- Hangs from the edge of a table's carriage and presses roller switches as it passes, at up to 250 mm/s. There is one on each side: 600 a year.
- Depths are below its seat in the carriage, which is 12 mm wide. Two M2.5 screws, 6 mm apart along the travel, reach 4.4 mm down.
- Guide blocks stand before and behind it, 18 mm apart, with undersides at 12 mm.
- The rollers are 4.8 mm in diameter and 3.4 mm wide, and run 1.5 mm outward of the cam's middle. Their tops are at 14.5 mm when free; they trip after 1.3 mm and should go to about 1.9 mm.
- A roller must trip when its free place is 23.9 mm from the carriage's middle, from either direction, and stay pressed further in. By then its leaf has swung it 0.3 mm further out.
- Switch plates start at a depth of 20.5 mm.

The switches must trip almost 24 mm from the middle, but guide blocks fill the space there. Only an 18 mm gap is open. So the cam is a T: a stem 11.9 mm wide goes down through the gap with 3 mm to spare at each side, and a bar 50.8 mm long spreads out 1.4 mm below the blocks.

The bar's underside is at 16.4 mm, which presses the rollers 1.9 mm. Both ends rise 2 mm over 2.4 mm, and a 4 mm radius leads into the flat, so the roller is lifted rather than knocked.

The screws hold by only 4.4 mm of M2.5 thread. I use 7075 for that, as its threads are stronger than those of softer aluminium. The outline is milled from plate and the piece is then faced off to 6.35 mm, wider than the roller, whose outer face is then flush with the cam's.

CAD program (OpenSCAD, mm):

```openscad
// Switch cam. Its seat is at y = 0 and Y runs downward, so the face against the carriage looks along -Y.

$fn = 96;
eps = 0.01;

SIDES = [1, -1];
PITCH = [[2, 0.4], [2.5, 0.45], [3, 0.5], [4, 0.7], [5, 0.8], [6, 1.0], [8, 1.25]];
DRILL_POINT = 0.5 / tan(59);  // height of a drill's point, in diameters
CAM_L = 50.8;
CAM_T = 6.35;
CAM_H = 16.4;
CAM_BAR_H = 3.0;
CAM_STEM_W = 11.9;
CAM_RAMP_L = 2.4;
CAM_RAMP_H = 2.0;
CAM_SCREW_SPAN = 6.0;
CAM_TAP = 5.5;

module sunk(d, depth) {
    translate([0, 0, -depth])
        cylinder(d = d, h = depth + eps);
}

module drilled(d, depth) {
    rotate_extrude()
        polygon([[0, eps], [d / 2, eps], [d / 2, -depth], [0, -depth - d * DRILL_POINT]]);
}

// A blind thread, with the tap drill's hole under it.
module tapped(d, depth) {
    pitch = lookup(d, PITCH);
    sunk(d, depth);
    drilled(d - pitch, depth + 2 * pitch);
}

function xy(c) = [c[0], c[1]];
function unit(v) = v / norm(v);

// Points of the arc that rounds corner b between its neighbours a and c.
function arc(a, b, c, radius) =
    let (u = unit(a - b),
         v = unit(c - b),
         half = acos(u * v) / 2,
         centre = b + unit(u + v) * radius / sin(half),
         start = b + u * radius / tan(half) - centre,
         from = atan2(start[1], start[0]),
         turn = sign(cross(-u, v)) * (180 - 2 * half),
         steps = ceil($fn * abs(turn) / 360))
    [for (i = [0 : steps])
        let (t = from + turn * i / steps)
        centre + radius * [cos(t), sin(t)]];

// An area from corners [u, v], or [u, v, radius] where they are rounded.
module outline(corners) {
    n = len(corners);
    polygon([for (i = [0 : n - 1])
        let (c = corners[i])
        each len(c) == 3
            ? arc(xy(corners[(i + n - 1) % n]), xy(c), xy(corners[(i + 1) % n]), c[2])
            : [c]]);
}

function mirrored(half) = concat(half,
    [for (i = [len(half) - 1 : -1 : 0])
        [for (k = [0 : len(half[i]) - 1]) k == 0 ? -half[i][k] : half[i][k]]]);

CAM_OUTLINE = mirrored([
    [CAM_STEM_W / 2, 0],
    [CAM_STEM_W / 2, CAM_H - CAM_BAR_H, 1.6],  // round inside corners
    [CAM_L / 2, CAM_H - CAM_BAR_H],
    [CAM_L / 2, CAM_H - CAM_RAMP_H],
    [CAM_L / 2 - CAM_RAMP_L, CAM_H, 4.0]
]);

module cam() {
    difference() {
        linear_extrude(CAM_T, center = true)
            outline(CAM_OUTLINE);
        for (e = SIDES)
            translate([e * CAM_SCREW_SPAN / 2, 0, 0])
                rotate([90, 0, 0])
                    tapped(2.5, CAM_TAP);
    }
}

cam();
```
